This is the frame of one link in a small indoor pipe robot; 30 a year. Datum: middle joint axis at x = 0, link centre y = 0, z up. The front joint is at x = −73.

- Joint tubes on both axes: 8.04 mm spigots, 3 mm long, shoulders at y = 10.
- Gears (31 mm) run at y = 14 to 17 on both axes. A cover closes them at y = 19, a plate the other side at y = −19; both take 2 mm screws at x = −22.5 and −50.5, z = ±17.5.
- Two motors, 12 x 10 mm, at x = −36.5, z = ±10. Their 1.5 mm plates lie on y = 10, screws 19 mm apart.
- 3 x 16 mm idler pins at (−24.4, 2.0) and (−48.6, −2.0), ending at y = 21.
- The front neighbour's lobe, y = 6 to 9, has an arc slot of radius 9.6 to 14.6. A 50° stop, centred 26° below the line to the middle joint, takes 140 N.
- Both neighbours have lobes at y = 6 to 9 and −18 to −15, of radius 20.5 mm on the middle joint and 16.5 mm on the front one.
- A 1.8 mm spring leg at (−50.5, −13.8, −6) pushes up with 30 N.
- Six 1 mm leads pass x = −23.

The gear case and motor seats open to one side, the spring anchor and lead clip to the other, so I print the body in PA12 as one piece. Printed holes are not true enough for gears, so the 7.95 mm tube seats and 2.95 mm pin seats are reamed in one jig.

The case has a 3 mm floor and a 2 mm rim. Behind the floor a pad, 4 mm deep, carries the motor plates, with 13 x 11 mm openings for the motors. Each pin sits 5 mm deep in a 5.6 mm boss, with a 2 mm knock-out hole behind it. For the pin at x = −48.6 a plain column for the spring leg would cover that whole hole and stop the punch. So the column's corner is cut away above z = −3.2, from x = −47.5 to −49.8, which clears the hole by 0.2 mm and leaves 1.8 mm over the leg's slot at the thinnest.

A 2.5 mm deck and belly tie the case to the near plate. They stop short of both joints, which leaves the neighbours' lobes room to turn.

The stop is 4.2 mm wide and bears over 3 mm of the lobe: 140 / 12.6 = 11 MPa. A 6 x 6 mm column from the belly holds the spring leg in a slot open to the near side, so the leg can be slid in. A forked clip takes the leads.

The model, in build123d:

```python
"""Front link body. Drawn from the middle joint along +x, and mirrored to -x at the end."""

from math import acos, atan2, cos, degrees, hypot, radians, sin
from build123d import *

PITCH = 73  # joint to joint
END_FOLD = 70  # bend of the outer joints, on their stops
END_REVERSE = -20
LEAD_IN = 0.4
LINK_R = 20.5  # half height, and radius of the lobes
PLATE_IN = 19
CASE_Y = 10  # inner face of the gear case
CASE_FLOOR = 13
CASE_RIM = 2
PAD_Y, PAD_TO = 6, 53.5  # the pad that the motors stand on
DECK_T = 2.5
DECK_FROM, DECK_TO = 18.5, 61.5
SHOULDER = 21.5
FRONT_SCREWS = [(x, z) for x in (22.5, 50.5) for z in (-17.5, 17.5)]
POST_W, POST_H, POST_L = 6, 5.6, 6.5  # screw posts
END_LUG_R, MIDDLE_LUG_R, LUG_SPAN, LUG_H = (10, 14.2), (11.5, 17.5), 50, 4  # travel stops
BEARING_SEAT = 7.95  # reamed; the seat of a joint tube
PILOT = 1.6
MODULE = 0.5
PINION_Z, IDLER_Z, GEAR_Z = 20, 38, 60
IDLER_PIN_L = 16
IDLER_PIN_SEAT = 2.95
KNOCK_OUT = 2
COVER_POCKET_Y = 21
PIN_Y = COVER_POCKET_Y - IDLER_PIN_L  # floor of the pin's seat
PIN_BOSS = (5.6, CASE_Y - PIN_Y + 1)
MOTOR_AT = (PITCH / 2, 10)  # along the link, and off its axis
N20_W = 12
N20_H = 10
DRIVE_BULKHEAD, DRIVE_BULKHEAD_APART, BULKHEAD_ARM_R = (25, 9), 19, 3.5
INNER_WIRE = 1.8
INNER_COIL = 16
INNER_LEGS = (26, 33)
INNER_FALL = 35
INNER_Y = -13.8  # its first turn
ANCHOR_X, ANCHOR_Y, ANCHOR_TOP = (47.5, 53.5), (-16, -10), 1  # takes the falling leg
PUNCH_WAY = (49.8, -3.2)  # the anchor's corner is cut away to here, so that a punch reaches the idler pin behind it
LEAD_SLOT, CLIP_T, CLIP_H = 1.4, 3, 5  # slots in which the leads are fixed with a bead of silicone
MIDDLE_CLIP_Y = (-5.3, 3)
CUT = Mode.SUBTRACT
UP = (Align.CENTER, Align.CENTER, Align.MIN)
DOWN = (Align.CENTER, Align.CENTER, Align.MAX)
Y = (0, 1, 0)


def polar(r, angle):
    return r * cos(radians(angle)), r * sin(radians(angle))


def side(y):
    """The plane square to the axles at y, with x along the link and its own y upward."""
    return Plane.XZ.offset(-y)


def facing(x, y, z, out, angle=0):
    """A place whose z points along the axles, to the far side (out = 1) or the near side (-1)."""
    return Plane((x, y, z), x_dir=(cos(radians(angle)), 0, sin(radians(angle))), z_dir=(0, out, 0)).location


def mouths(points, y, out):
    return [facing(x, y, z, out) for x, z in points]


def turned(profile):
    """The solid of revolution about z of a half section (radius, z)."""
    with BuildPart() as piece:
        with BuildSketch(Plane.XZ):
            Polygon(*profile, align=None)
        revolve(axis=Axis.Z)
    return piece.part


def bore(d, depth, lead=LEAD_IN, both=False):
    """A hole from z = 0 down, with a lead-in at its mouth or at both ends."""
    far_end = [(d / 2 + lead, -depth), (d / 2, lead - depth)] if both else [(d / 2, -depth)]
    return turned([(0, 0), (0, -depth), *far_end, (d / 2, -lead), (d / 2 + lead, 0)])


def sector(r0, r1, start, end):
    with BuildSketch() as ring:
        with BuildLine():
            outer = CenterArc((0, 0), r1, start, end - start)
            inner = CenterArc((0, 0), r0, start, end - start)
            Line(inner @ 0, outer @ 0)
            Line(inner @ 1, outer @ 1)
        make_face()
    return ring.sketch


def straights(circles):
    """The straight runs, each from and to, of a band that goes anticlockwise round these circles (x, y, radius)."""
    runs = []
    for (x0, y0, r0), (x1, y1, r1) in zip(circles, circles[1:] + circles[:1]):
        out = polar(1, degrees(atan2(y1 - y0, x1 - x0) - acos((r0 - r1) / hypot(x1 - x0, y1 - y0))))
        runs.append(((x0 + r0 * out[0], y0 + r0 * out[1]), (x1 + r1 * out[0], y1 + r1 * out[1])))
    return runs


def band(circles):
    runs = straights(circles)
    with BuildSketch() as outline:
        with BuildLine():
            for before, run, circle in zip(runs[-1:] + runs[:-1], runs, circles):
                RadiusArc(before[1], run[0], -circle[2])
                Line(*run)
        make_face()
    return outline.sketch


def span(x0, x1, y0, y1, z0, z1, mode=Mode.ADD):
    """A block between these bounds, added to or cut from the piece in hand."""
    with Locations((x0, y0, z0)):
        Box(x1 - x0, y1 - y0, z1 - z0, align=Align.MIN, mode=mode)


def idler_between(axle, motor):
    """Centre of the idler that meshes with both, on the side nearer the link's axis."""
    to_axle, to_motor = MODULE * (GEAR_Z + IDLER_Z) / 2, MODULE * (PINION_Z + IDLER_Z) / 2
    apart = hypot(motor[0] - axle[0], motor[1] - axle[1])
    way = degrees(atan2(motor[1] - axle[1], motor[0] - axle[0]))
    off = degrees(acos((to_axle**2 + apart**2 - to_motor**2) / (2 * to_axle * apart)))
    x, z = min((polar(to_axle, way + turn) for turn in (off, -off)), key=lambda p: abs(p[1]))
    return axle[0] + x, axle[1] + z


INNER_AXLE, OUTER_AXLE = (0, 0), (PITCH, 0)
UPPER_MOTOR, LOWER_MOTOR = MOTOR_AT, (MOTOR_AT[0], -MOTOR_AT[1])
INNER_TRAIN = (INNER_AXLE, idler_between(INNER_AXLE, UPPER_MOTOR), UPPER_MOTOR)
OUTER_TRAIN = (OUTER_AXLE, idler_between(OUTER_AXLE, LOWER_MOTOR), LOWER_MOTOR)
IDLER_OFF = tuple(a - b for a, b in zip(*OUTER_TRAIN[1:]))  # the idler, seen from its motor


def bulkhead_circles(more=0):
    length, width = DRIVE_BULKHEAD
    return [((width - length) / 2, 0, width / 2 + more), ((length - width) / 2, 0, width / 2 + more), (*IDLER_OFF, BULKHEAD_ARM_R + more)]


END_SLOT = (END_FOLD - END_REVERSE + LUG_SPAN) / 2 + 1  # half the arc slot in an end link's lobe
END_LUG = 180 + END_REVERSE + END_SLOT - LUG_SPAN / 2


def lug(axle):
    """The stop that a middle link puts into the lobe that turns on this axle."""
    radii, angle = (END_LUG_R, END_LUG) if axle == OUTER_AXLE else (MIDDLE_LUG_R, 0)
    return Pos(axle) * sector(*radii, angle - LUG_SPAN / 2, angle + LUG_SPAN / 2)


def link_outline(r, start=None):
    with BuildSketch() as outline:
        with Locations((PITCH / 2, 0)):
            SlotCenterToCenter(PITCH, 2 * r)
        if start:
            with Locations((start, 0)):
                Rectangle(PITCH, 3 * r, align=(Align.MAX, Align.CENTER), mode=CUT)
    return outline.sketch


def posts(screws):
    with BuildSketch() as outline:
        with Locations(*[(x, (LINK_R - POST_H / 2) * (1 if z > 0 else -1)) for x, z in screws]):
            Rectangle(POST_W, POST_H)
    return outline.sketch


def link_body(trains, near_screws, far_screws, deck_from, belly_from, anchor_top, start=None):
    """Gear case, deck and belly of a middle link."""
    inside = LINK_R - DECK_T
    leg = Location(OUTER_AXLE, INNER_FALL) * Pos(-INNER_LEGS[0], INNER_COIL / 2 + INNER_WIRE / 2)  # upper edge of the falling leg, at its tip
    with BuildPart() as body:
        extrude(side(CASE_Y) * link_outline(LINK_R, start), PLATE_IN - CASE_Y, dir=Y)
        extrude(side(CASE_FLOOR) * link_outline(LINK_R - CASE_RIM, start and start + CASE_RIM), PLATE_IN - CASE_FLOOR, dir=Y, mode=CUT)
        extrude(side(CASE_FLOOR) * posts(far_screws), PLATE_IN - CASE_FLOOR, dir=Y)
        span(deck_from, DECK_TO, -PLATE_IN, CASE_Y, inside, LINK_R)
        span(belly_from, DECK_TO, -PLATE_IN, CASE_Y, -LINK_R, -inside)
        extrude(side(-PLATE_IN) * posts(near_screws), POST_L, dir=Y)
        extrude(side(CASE_Y) * lug(OUTER_AXLE), -LUG_H, dir=Y)
        span(SHOULDER, PAD_TO, PAD_Y, CASE_Y, -LINK_R, LINK_R)
        span(*ANCHOR_X, *ANCHOR_Y, -inside, anchor_top)
        span(ANCHOR_X[0], PUNCH_WAY[0], *ANCHOR_Y, PUNCH_WAY[1], anchor_top, CUT)
        with BuildSketch(side(ANCHOR_Y[0])):  # the inner spring's leg comes in from the near side, and presses upward
            with Locations(leg):
                Rectangle(INNER_LEGS[0], INNER_WIRE + 0.8, align=(Align.CENTER, Align.MAX))
        extrude(amount=INNER_Y + INNER_WIRE / 2 + 0.2 - ANCHOR_Y[0], dir=Y, mode=CUT)
        for axle, idler, motor in trains:
            extrude(side(CASE_Y) * Location(motor, 0 if axle[0] else 180) * band(bulkhead_circles(0.4)), CASE_FLOOR - CASE_Y, dir=Y, mode=CUT)
            with Locations(*mouths([(motor[0] + way * DRIVE_BULKHEAD_APART / 2, motor[1]) for way in (-1, 1)], CASE_Y, 1)):
                Cylinder(2.4, CASE_Y - PAD_Y + 1, align=DOWN)
                Cylinder(PILOT / 2, CASE_Y - PAD_Y + 1, align=DOWN, mode=CUT)
            with Locations(*mouths([motor], PAD_Y, 1)):
                Box(N20_W + 1, N20_H + 1, CASE_FLOOR - PAD_Y, align=UP, mode=CUT)
            with Locations(*mouths([idler], CASE_Y, 1)):
                Cylinder(PIN_BOSS[0] / 2, PIN_BOSS[1], align=DOWN)
                add(bore(IDLER_PIN_SEAT, CASE_Y - PIN_Y, 0.3), mode=CUT)
                Cylinder(KNOCK_OUT / 2, PIN_BOSS[1], align=DOWN, mode=CUT)
            with Locations(*mouths([axle], CASE_Y, -1)):
                add(bore(BEARING_SEAT, CASE_FLOOR - CASE_Y), mode=CUT)
        with Locations(*mouths(near_screws, -PLATE_IN, -1)):
            add(bore(PILOT, POST_L, 0.3), mode=CUT)
        with Locations(*mouths(far_screws, PLATE_IN, 1)):
            add(bore(PILOT, POST_L + 0.5, 0.3), mode=CUT)
    return body.part


def clip(x, y, wall, z):
    """A forked arm from the wall at y = wall, added to the piece in hand; y holds its tip and the floor of its slot."""
    span(x, x + CLIP_T, y[0], wall, z - CLIP_H / 2, z + CLIP_H / 2)
    span(x, x + CLIP_T, *y, z - LEAD_SLOT / 2, z + LEAD_SLOT / 2, CUT)


with BuildPart() as body:
    add(link_body([OUTER_TRAIN, INNER_TRAIN], FRONT_SCREWS, FRONT_SCREWS, DECK_FROM, DECK_FROM, ANCHOR_TOP))
    clip(SHOULDER, MIDDLE_CLIP_Y, PAD_Y, -CLIP_H / 2)
    mirror(about=Plane.YZ, mode=Mode.REPLACE)

result = body.part
```
